The pump's first piston draws solvent through one valve and delivers it through another, at up to 1,200 bar; a stall could reach an estimated 2,150. Distances run forward from the seal holder's end face, on which the head bears.

- Piston: 3.2 mm, tip at 6 to 18 mm. Keep dead volume small.
- Seal holder: 19.96 mm spigot, 2.2 mm above a 50 mm rim.
- Seal: needs a 7.2 mm bore, 3.8 mm long.
- Valves: upright, inlet below, outlet above, at 15 mm. M12 × 1 nuts clamp them on floors 9.5 mm from the piston's axis; each nut's hexagon starts 11 mm from its floor.
- Two M5 × 70 screws (proof load 8.5 kN), 19 mm either side, enter a threaded flange 40 mm behind.
- Two M3 screws from behind, 15 mm out at 30 and 210° seen from the front, end at 4 mm.
- Water, alcohols, acetonitrile.
- 2,000 a year.

Dead volume has to be compressed on every stroke, so the chamber fits closely: 3.5 mm wide, ending 1 mm beyond the piston's tip. Two 1.5 mm passages join it to the valve floors.

I turn the head from cold-drawn 316. It resists the solvents, and stress rises well above the liquid's own pressure where the passages cross the chamber.

The body is 50 mm round, like the holder's rim, with flats 39 mm apart for the valves. Each flat lies 10 mm above its port's floor, so the nut's hexagon clears it by 1 mm. On the full round it would strike the head before the valve was tight.

At the rear, a 20 mm recess, 2 mm deep, centres on the spigot, and the seal's bore follows. The M5 heads are sunk 11 mm, which puts 11 mm of thread in the flange. In a stall each screw carries 40.7 × 215 / 2 = 4.4 kN, about half its proof load. The front has a shallow 16 mm recess.

CAD program (build123d, mm):

```python
"""Primary head. z runs forward, with the seal holder's end face at z = 52; +y is up, toward the outlet valve."""

from collections import namedtuple
from math import cos, radians, sin, tan
from build123d import *

HEAD_D, HEAD_FLATS, HEAD_SCREWS = 50, 39, [(-19, 0), (19, 0)]
SPIGOT = 20
SPIGOT_H = 2
HEAD_Z = 50
PORT_Z = 67
CHAMBER_Z = 71
SCREW_Z = 71
PRIMARY_Z = 82
SEAL_D = 7.2
GLAND_H = 3.8
PORT_FLOOR = 9.5
CONE_L = 2.7
Y = Vector(0, 1, 0)
Z = Vector(0, 0, 1)
CUT = Mode.SUBTRACT
PITCH = {3: 0.5, 4: 0.7, 4.83: 0.794, 5: 0.8, 6: 1, 6.35: 0.907, 10: 1, 12: 1, 45: 1.5}
Bore = namedtuple("Bore", "mouth way steps")  # steps: (drill | flat | ream | bore | tap | cone, diameter, depth)


def at(point, way=Z):
    """A frame whose z points along way, and whose y points to +z (for ways along z, to +y)."""
    up = Y if abs(Vector(way).Z) > 0.999 else Z
    return Location(Plane(point, up.cross(Vector(way)), way))


def polar(r, angle, z=0):
    return Vector(r * cos(radians(angle)), r * sin(radians(angle)), z)


def block(x, y, z, mode=Mode.ADD):
    with Locations((sum(x) / 2, sum(y) / 2, sum(z) / 2)):
        Box(*(abs(b - a) for a, b in (x, y, z)), mode=mode)


def rod(point, way, d, length, mode=Mode.ADD, draft=0):
    low = (Align.CENTER, Align.CENTER, Align.MIN)
    with Locations(at(point, way)):
        if draft:
            Cone(d / 2, d / 2 - length * tan(radians(draft)), length, align=low, mode=mode)
        else:
            Cylinder(d / 2, length, align=low, mode=mode)


def turned(profile, bore=0):
    """Revolves a list of (diameter, z) about z."""
    with BuildSketch(Plane.XZ) as section:
        Polygon((bore / 2, profile[0][1]), *[(d / 2, z) for d, z in profile], (bore / 2, profile[-1][1]), align=None)
    revolve(section.sketch, Axis.Z)


def drill(bores):
    for mouth, way, steps in bores:
        for kind, d, depth in steps:
            if kind == "cone":  # 40 degrees included
                rod(Vector(mouth) + way * depth, way, d, CONE_L, CUT, draft=20)
            else:
                rod(mouth, way, d, depth, CUT)


def tapped(d, depth):
    return [("drill", round(d - PITCH[d], 1), depth + 3 * PITCH[d]), ("tap", d, depth)]


def disc(low, high):
    return [(HEAD_D - 1, low), (HEAD_D, low + 0.5), (HEAD_D, high - 0.5), (HEAD_D - 1, high)]


def screw_holes(top, low, seat=None):
    return [Bore((*p, top), -Z, [("drill", 5.5, top - low)] + ([("flat", 9.2, top - seat)] if seat else [])) for p in HEAD_SCREWS]


STACK_SCREWS = [polar(15, a) for a in (30, 210)]  # they hold the seal holder to the head while the M5 screws are out


def valve_port(depth, d=10):
    return [("flat", d - PITCH[d], depth), ("tap", d, depth - 1.6)]


def passage(angle, r, z):
    return Bore(polar(r, angle, z), -polar(1, angle), [("drill", 1.5, r - 1)])


CHAMBER = Bore((0, 0, HEAD_Z), Z, [("flat", 3.5, CHAMBER_Z - HEAD_Z), ("flat", 6, SPIGOT_H + GLAND_H), ("bore", SEAL_D, SPIGOT_H + GLAND_H), ("bore", SPIGOT, SPIGOT_H)])
PRIMARY = disc(HEAD_Z, PRIMARY_Z)
STACK_TAPS = [Bore(p + Z * HEAD_Z, Z, tapped(3, 7)) for p in STACK_SCREWS]
PRIMARY_BORES = [CHAMBER, Bore((0, 0, PRIMARY_Z), -Z, [("flat", 16, 0.5)])]
PRIMARY_HOLES = screw_holes(PRIMARY_Z, HEAD_Z, SCREW_Z) + STACK_TAPS + [Bore((0, s * HEAD_FLATS / 2, PORT_Z), -Y * s, valve_port(HEAD_FLATS / 2 - PORT_FLOOR, 12)) for s in (-1, 1)]
PRIMARY_PASSAGES = [passage(a, PORT_FLOOR, PORT_Z) for a in (90, 270)]
profile = PRIMARY
bores = PRIMARY_BORES + PRIMARY_HOLES + PRIMARY_PASSAGES

with BuildPart() as head:
    turned(profile)
    block((-HEAD_D, HEAD_D), (-HEAD_FLATS / 2, HEAD_FLATS / 2), (HEAD_Z, PRIMARY_Z), Mode.INTERSECT)
    drill(bores)

result = head.part
```
